A hand lever locks a drone's folding arm. x points outboard, y toward the motor.

It straddles a fixed rail, z ±9, which reaches x 30 from y −36 to 25. Its pivot pin stands at (26.25, −24), with a 5.5 mm journal at the −z end and a 4 mm shank at the +z end; turning the pin shifts the lever by up to 0.25 mm each way. At (26, 36) a roller, 6 mm across and 18 long on a 4 mm pin, pulls the arm's hook with up to 790 N. The roller should be open to view.

To open, the roller swings 9.8° outboard, and the lever then stops against the rail's end. A 5.6 mm spring pushes it open at y −11. A catch at (26, 0) sticks out of the rail toward +z: its 4 mm land must block the swing, and its 2.4 mm neck, when pushed in, must free it.

Gloved fingers work it outdoors. We need 200 a year.

A channel suits a lever that straddles a rail: two cheeks 2.8 mm thick, 18.4 mm apart, and a web of 2.4 mm outside. The weakest section lies at the catch, where one cheek is cut. There 790 N, pulling about 4 mm off the section's centre, gives some 43 MPa, little for 7075-T6.

The catch works in a keyhole in the +z cheek. Its 4.6 mm round takes the land at every setting of the pivot. The 3 mm slot passes only the neck, and is slanted by 3.5° to follow the swing.

The tail flares out to x 50 for a gloved finger. Under it a relief 1.4 mm deep lets the lever open by 9.8° before its floor meets the rail's end. A shallow seat in the web holds the spring, and a 5 mm hole shows the roller.

I mill the lever from bar in three set-ups and anodise it.

The model, in CadQuery:

```python
"""Lock lever mirrored."""

import cadquery as cq

LEVER_X = 26
PIVOT_Y = -24
ROLLER_Y = 36
LEVER_H, LEVER_GAP, LEVER_IN, LEVER_WEB, LEVER_OUT, LEVER_TIP = 24, 18.4, 21.5, 30.6, 33, 42
LEVER_TAIL = [(LEVER_OUT, -21), (50, -40), (47.5, -43), (42, -40), (LEVER_WEB, -40), (LEVER_IN, -29)]
TAIL_RELIEF, TAIL_RELIEF_Y, TAIL_RELIEF_L, TAIL_RELIEF_R = 1.4, -33, 24, 3.2  # under the lever's tail; its floor lands on the rail's end and stops the open lever
PIN_BORE = 4.02
SIGHT_HOLE = 5
ECCENTRIC = 0.25
JOURNAL_BORE = 5.53
PIVOT_X = LEVER_X + ECCENTRIC
SPRING_Y = -11
SPRING_SEAT = 1
SPRING_HOLE = 6
CATCH_Y = 0
CATCH_HOLE = 4.6
CATCH_SLOT = 3
KEYHOLE_X, KEYHOLE_L, KEYHOLE_SLANT = LEVER_X + 0.15, 6.5, 3.5  # the round takes the land at every setting of the eccentric, and the slot follows the lever's swing


def tail_corner(k):
    return cq.selectors.NearestToPointSelector((*LEVER_TAIL[k], 0))


def lever_blank():
    return (
        cq.Workplane("XY", origin=(0, 0, -LEVER_H / 2))
        .polyline([(LEVER_IN, LEVER_TIP), (LEVER_OUT, LEVER_TIP), *LEVER_TAIL])
        .close()
        .extrude(LEVER_H)
        .edges("|Z and >Y")
        .fillet(3.5)
        .edges(tail_corner(0) + tail_corner(3))
        .fillet(8)
        .edges(tail_corner(1) + tail_corner(2))
        .fillet(1.2)
    )


def tail_relief():
    return (
        cq.Workplane("YZ", origin=(LEVER_WEB, TAIL_RELIEF_Y, 0))
        .rect(TAIL_RELIEF_L, LEVER_GAP)
        .extrude(TAIL_RELIEF)
        .edges("|X")
        .fillet(TAIL_RELIEF_R)
    )


KEYHOLE = cq.Location((KEYHOLE_X, CATCH_Y, 0), (0, 0, KEYHOLE_SLANT))


def make_lock_lever():
    pins = (
        cq.Workplane("XY", origin=(0, 0, -LEVER_H / 2))
        .pushPoints([(PIVOT_X, PIVOT_Y), (LEVER_X, ROLLER_Y)])
        .circle(PIN_BORE / 2)
        .extrude(LEVER_H)
    )
    gap = cq.Workplane("XY").box(LEVER_WEB, 120, LEVER_GAP, centered=(False, True, True))
    journal = cq.Workplane("XY", origin=(PIVOT_X, PIVOT_Y, 0)).circle(JOURNAL_BORE / 2).extrude(LEVER_H)
    spring_seat = cq.Workplane("YZ", origin=(LEVER_WEB, SPRING_Y, 0)).circle(SPRING_HOLE / 2).extrude(SPRING_SEAT)
    sight_hole = cq.Workplane("YZ", origin=(LEVER_WEB, ROLLER_Y, 0)).circle(SIGHT_HOLE / 2).extrude(LEVER_H)
    keyhole = (
        cq.Workplane(cq.Plane(KEYHOLE))
        .circle(CATCH_HOLE / 2)
        .extrude(-LEVER_H)
        .center(-KEYHOLE_L / 2, 0)
        .rect(KEYHOLE_L, CATCH_SLOT)
        .extrude(-LEVER_H)
    )
    return (
        lever_blank()
        .cut(pins)
        .cut(gap)
        .cut(journal)
        .cut(spring_seat)
        .cut(sight_hole)
        .cut(tail_relief())
        .cut(keyhole)
    )


result = make_lock_lever().mirror("XY")
```
